- A user-set stop: it limits how far a syringe pump's pusher can travel along its guide rod.
- Datum: the rod's axis, z up.
- Rod: 6 mm, hard-chromed, lightly greased. The stop must slide to any place and then stay there.
- Pusher: its flat face meets the stop with up to 385 N along the rod if the motor stalls.
- A plate fixed to the pusher passes round the rod first. It lies above z 4 and has an arch of 6.5 mm radius about the rod.
- Deck: flat, at z -11.
- Access with a hex key from the side only.
- Wiped with 70% ethanol.
- Needed: 800 a year, one in each pump.

Friction alone has to hold 385 N without marking the chrome, which rules out a set screw on the rod. The collar is split and clamps all round.

An M3 screw crosses the 1 mm slit 6.5 mm below the rod's axis. Tightened to 1 kN, it grips with about 1,000 × 10.75 / 4.25 × 2 × 0.1 = 506 N, taking the wall above the bore as the hinge. One side has a clearance hole, the other the thread.

The top is round, 11 mm across, and passes inside the plate's arch with 1 mm to spare. The foot is square and ends 1 mm above the deck. Its corners touch the deck before the collar can turn far, so the screw keeps facing the key.

It is milled from 6061-T6, 7 mm thick, then tumbled and anodised.

The part in OpenSCAD (millimetres):

```openscad
// Stop collar, drawn lying down: z runs along the rod's axis, and the brief's z (up) is y here.

$fn = 96;

CLEAR = 3.4;  // M3 clearance
TAP = 3;
ROD_D = 6;
COLLAR_T = 7;
COLLAR_W = 11;
COLLAR_FOOT = -10;
COLLAR_SCREW_Z = -6.5;
SLIT = 1;
eps = 0.01;

// Hole that goes in along -x from the collar's +x side.
module drill(d, depth) {
    translate([COLLAR_W / 2 + eps, COLLAR_SCREW_Z, COLLAR_T / 2])
        rotate([0, -90, 0])
            cylinder(d = d, h = depth + eps);
}

module profile() {
    difference() {
        union() {
            circle(d = COLLAR_W);
            translate([-COLLAR_W / 2, COLLAR_FOOT])
                square([COLLAR_W, -COLLAR_FOOT]);
        }
        circle(d = ROD_D);
        translate([-SLIT / 2, COLLAR_FOOT - eps])
            square([SLIT, -COLLAR_FOOT + eps]);
    }
}

module collar() {
    difference() {
        linear_extrude(COLLAR_T) profile();
        drill(CLEAR, COLLAR_W / 2);
        drill(TAP, COLLAR_W + eps);
    }
}

collar();
```
